This plate carries a tugger's two front castors, 20 kg of ballast and some electronics. Datum: nose tip on the centreline, x rearward, y to the right, heights from the floor, mm.

Castor tops bear at height 104, centred at x 200, y ±135, each with four M8 bolts at ±40 by ±30. Their mounting plates are 100 long, and their wheels trail the pivot by 30. Allow 1470 N per castor, their rating.

Ballast hangs from M8 bolts at (317, ±79), (317, ±169), (155, 0) and (245, 0). M4 screws hold a tray at (171 and 221, ±109) and a radio at (162 and 238, −145) on top, and a bracket at (304, ±22) below. A lead needs a 20 mm grommet hole at (342, 0).

The side walls are 414 apart. A 4 mm bulkhead has its front face at x 366 and can be slotted at y ±120. The top is out of reach once the electronics are in. Indoors; 150 a year.

Bending under the castors sets the thickness. Treated as simply resting on the side walls, and allowing for both wheels swung inward, the plate sees 1470 N × (72 + 30) mm = 150 N m. A strip as long as a castor's mounting plate, less two bolt holes, is 84 mm wide. At 10 mm thick that gives 107 MPa; at 6 mm it would be 298 MPa, past the yield of S235.

The 10 mm also gives the M8 bolts a full thread. Castors and ballast therefore bolt up from below with no nuts on top.

It is one flat laser-cut blank, 248 × 414 mm over its tabs, tapped M8 and M4. The M4 holes are drilled, as 3.3 mm is too small to laser in 10 mm plate. It reaches both side walls for welding. Two 20 mm tabs plug into the bulkhead and set the height of the rear edge; the front edge is clamped level while the plate is welded. It is powder coated with the body.

The model, in OpenSCAD:

```openscad
// Castor deck.

$fn = 96;

function grid(xs, ys) = [for (x = xs, y = ys) [x, y]];
function both(size, about = 0) = [about - size, about + size];

HALF = 210;
SKIN = 3;
PLATE = 4;
HEAVY = 10;
INSIDE = HALF - SKIN;
BULKHEADS = [366, 837, 1184];
TAG_GROMMET = 20;
TAB = 20;
CASTOR_X = 200;
CASTOR_Y = both(135);
CASTOR_H = 104;
CASTOR_BOLTS = grid(both(40), both(30));
CASTOR_PLATE_X = 122;
CASTOR_TABS = both(120);
BALLAST_BOLTS = both(45);
BALLAST_STACKS = [[317, -124, 0], [317, 124, 0], [CASTOR_X, 0, 90]];  // x, y and turn
BOARD_X = 196;
TRAY_SCREWS = grid(both(25), both(109));
RADIO_AT = [200, -145];
RADIO_SCREWS = both(38);
TAG_LEAD = 342;
TAG_FIXINGS = grid([304], both(22));

// A rectangle between two x and two y.
module span(xs, ys) {
    translate([xs[0], ys[0]])
        square([xs[1] - xs[0], ys[1] - ys[0]]);
}

module circles(points, d) {
    for (p = points)
        translate(p) circle(d = d);
}

// Tabs through the bulkhead at x, in the plan of a plate.
module tabs(x, ys) {
    for (y = ys)
        span([x, x + PLATE], both(TAB / 2, y));
}

translate([0, 0, CASTOR_H])
    linear_extrude(height = HEAVY)
        difference() {
            union() {
                span([CASTOR_PLATE_X, BULKHEADS[0]], both(INSIDE));
                tabs(BULKHEADS[0], CASTOR_TABS);
            }
            circles([for (y = CASTOR_Y, b = CASTOR_BOLTS) [CASTOR_X + b[0], y + b[1]]], 8);
            circles([for (s = BALLAST_STACKS, v = BALLAST_BOLTS)
                [s[0] + v * sin(s[2]), s[1] + v * cos(s[2])]], 8);
            circles([for (p = TRAY_SCREWS) [BOARD_X + p[0], p[1]]], 4);
            circles([for (x = RADIO_SCREWS) RADIO_AT + [x, 0]], 4);
            circles(TAG_FIXINGS, 4);
            circles([[TAG_LEAD, 0]], TAG_GROMMET);
        }
```
